Two doors, left and right, close the back of an electrical cabinet; 100 a year. Measure from the hinge pins' line and from mid-height.

The fixed panel's edge is 1.5 mm to one side of the pins; on the door's side the cabinet's end cap begins at 604 mm. The opening reaches 204.5 mm up and 203.5 mm down. Each door hangs on two hinges, 140 mm up and down, whose leaves take two M4, 22 mm from the pins and 30 mm apart. A quarter-turn lock of 22 mm with two flats 20.2 mm apart goes at 559 mm, at mid-height. The door shuts against a stop that lies 14 mm behind its outer face.

Two 120 mm fans blow into the cabinet, and the air has to leave through the doors. Each door needs its own earth lead. We would like to stock one part for both sides.

One part fits both sides if it can be turned upside down, so every hole is symmetrical about mid-height: hinges, lock, vents and earth stud.

The sheet is 1.9 mm DC01, laser cut, bent on all four edges and powder coated. The 14 mm flanges stiffen the door and meet the stop. They end short of the corners, so the bends don't collide and nothing needs welding. At 599.6 x 401 mm the door keeps 3 to 4 mm to its neighbours all round.

Fourteen slots of 110 x 6 mm give 9100 mm² of outlet. One fan's open ring, 114 mm outside and 44 mm at the hub, has 8700 mm², so each door can pass one fan's air.

The lock's hole has two flats to stop it from turning. Four 5.4 mm holes take M4 clinch nuts for the hinges, and a 5 mm hole takes the earth stud.

CAD program (build123d, mm):

```python
"""Door."""

from dataclasses import dataclass
from functools import cache
from build123d import *

HALF_LENGTH = 943  # inside the skins
BAND_BOTTOM = 557
HEAVY_SKIN = 1.9
BEND_R = 2
TUBE = 50
INNER_POST_X = 312.5
SILL_TOP = 150
REAR_HALF = INNER_POST_X + TUBE / 2 + HEAVY_SKIN  # half the width of the fixed panel between the doors
DOOR_GAP, DOOR_FLANGE = 3, 14
DOOR_WIDTH = HALF_LENGTH - 1 - REAR_HALF - DOOR_GAP
DOOR_HEIGHT = BAND_BOTTOM - SILL_TOP - 2 * DOOR_GAP
HINGE_X = REAR_HALF + DOOR_GAP / 2
HINGE_Z = 140
HINGE_HOLES = (22, 15)
LOCK_X = 900
LOCK_HOLE = 22.3
LOCK_FLATS = 20.2
DOOR_EARTH = 75
PITCH = {2.5: 0.45, 3: 0.5, 4: 0.7, 5: 0.8, 6: 1, 8: 1.25}
CLINCH_NUT = {4: (5.4, 7.9), 5: (6.4, 8.7)}  # hole, body
STUD_D = 5
Z = Vector(0, 0, 1)


@dataclass(frozen=True)
class Bore:
    """Like holes. Each place lies on the surface, with its z pointing out of the metal."""

    places: list
    d: float
    depth: float
    tap: bool = False
    ream: bool = False
    blind: bool = False
    sink: float = 0
    fine: float = 0  # the pitch, if it isn't the coarse one

    @property
    def pitch(self):
        return self.fine or PITCH[self.d]

    @property
    def drilled(self):
        """The depth of the drill's full diameter."""
        return self.depth + (2 * self.pitch if self.tap else 1 if self.ream else 0) * self.blind


def drill(*bores):
    for bore in bores:
        r, over = bore.d / 2, 0.2
        mouth = [(r, r - bore.sink / 2), (bore.sink / 2 + over, over)] if bore.sink else [(r, over)]
        pilot_r = r - (bore.pitch / 2 if bore.tap else 0.1)
        floor = [(0, -bore.drilled), (pilot_r, -bore.drilled), (pilot_r, -bore.depth)] if bore.drilled > bore.depth else [(0, -bore.depth)]
        cutter = revolve(shape([*floor, (r, -bore.depth), *mouth, (0, over)]), Axis.Z, mode=Mode.PRIVATE)
        with Locations(*bore.places):
            add(cutter, mode=Mode.SUBTRACT)


def broken(points):
    """A profile in which each corner (r, z, c) has a chamfer of c."""
    out = []
    for before, point, after in zip(points[-1:] + points[:-1], points, points[1:] + points[:1]):
        corner = Vector(point[:2])
        ends = [corner + (Vector(other[:2]) - corner).normalized() * point[2] for other in (before, after)] if len(point) == 3 else [corner]
        out += [(round(p.X, 4), round(p.Y, 4)) for p in ends]
    return out


def shape(points, plane=Plane.XZ, corner=0):
    """A polygon as a sketch; on XZ it is the half section of a turned piece."""
    with BuildSketch(plane) as sketch:
        Polygon(*broken(list(points)), align=None)
        if corner:
            fillet(sketch.vertices(), corner)
    return sketch.sketch


def inset(points, by):
    """An open polyline moved to its right."""
    line = [Vector(p) for p in points]
    sides = [(b - a).normalized().cross(Z) for a, b in zip(line, line[1:])]
    moved = [p + (m + n) * (by / (1 + m.dot(n))) for p, m, n in zip(line, sides[:1] + sides, sides + sides[-1:])]
    return [(p.X, p.Y) for p in moved]


def folded(points, thickness, radius, plane):
    """The section of a bent sheet. The points are the corners of one face, and the metal lies to their right."""
    with BuildLine(mode=Mode.PRIVATE) as middle:
        FilletPolyline(*inset(points, thickness / 2), radius=radius + thickness / 2)
    with BuildSketch(plane) as sketch:
        trace(Wire(middle.edges()), line_width=thickness)
    return sketch.sketch


def two_flats(d, across, plane):
    with BuildSketch(plane) as sketch:
        Circle(d / 2)
        Rectangle(d + 1, across, mode=Mode.INTERSECT)
    return sketch.sketch


def both(values):
    return [side * v for v in values for side in (-1, 1)]


REAR = Rot(0, 0, 180)
DOOR_EDGE = REAR_HALF + DOOR_GAP
LOCK = Pos(LOCK_X - DOOR_EDGE, 0, 0)
DOOR_NUTS = [Pos(HINGE_X + HINGE_HOLES[0] - DOOR_EDGE, z + dz, 0) for z in both([HINGE_Z]) for dz in both([HINGE_HOLES[1]])]
DOOR_STUD = Pos(DOOR_EARTH, 0, 0) * REAR


def door_bores():
    return [Bore(DOOR_NUTS, CLINCH_NUT[4][0], HEAVY_SKIN), Bore([DOOR_STUD], STUD_D, HEAVY_SKIN)]


@cache
def make_door():
    """Its outer face lies on XY, with mid-height at y = 0 and the hinged edge at x = 0, 1.5 mm from the pins' line."""
    half, corner = DOOR_HEIGHT / 2, BEND_R + HEAVY_SKIN
    with BuildPart() as door:
        extrude(folded([(0, -DOOR_FLANGE), (0, 0), (DOOR_WIDTH, 0), (DOOR_WIDTH, -DOOR_FLANGE)], HEAVY_SKIN, BEND_R, Plane.XZ), half - corner, both=True)
        extrude(folded([(-half, -DOOR_FLANGE), (-half, 0), (half, 0), (half, -DOOR_FLANGE)], HEAVY_SKIN, BEND_R, Plane.YZ.offset(DOOR_WIDTH / 2)), DOOR_WIDTH / 2 - corner, both=True)
        with BuildSketch():
            with Locations((DOOR_WIDTH / 2, 0)):
                with GridLocations(130, 30, 2, 7):
                    SlotOverall(110, 6)
        extrude(amount=-HEAVY_SKIN, mode=Mode.SUBTRACT)
        extrude(two_flats(LOCK_HOLE, LOCK_FLATS, Plane(LOCK)), -HEAVY_SKIN, mode=Mode.SUBTRACT)
        drill(*door_bores())
    return door.part


result = make_door()
```
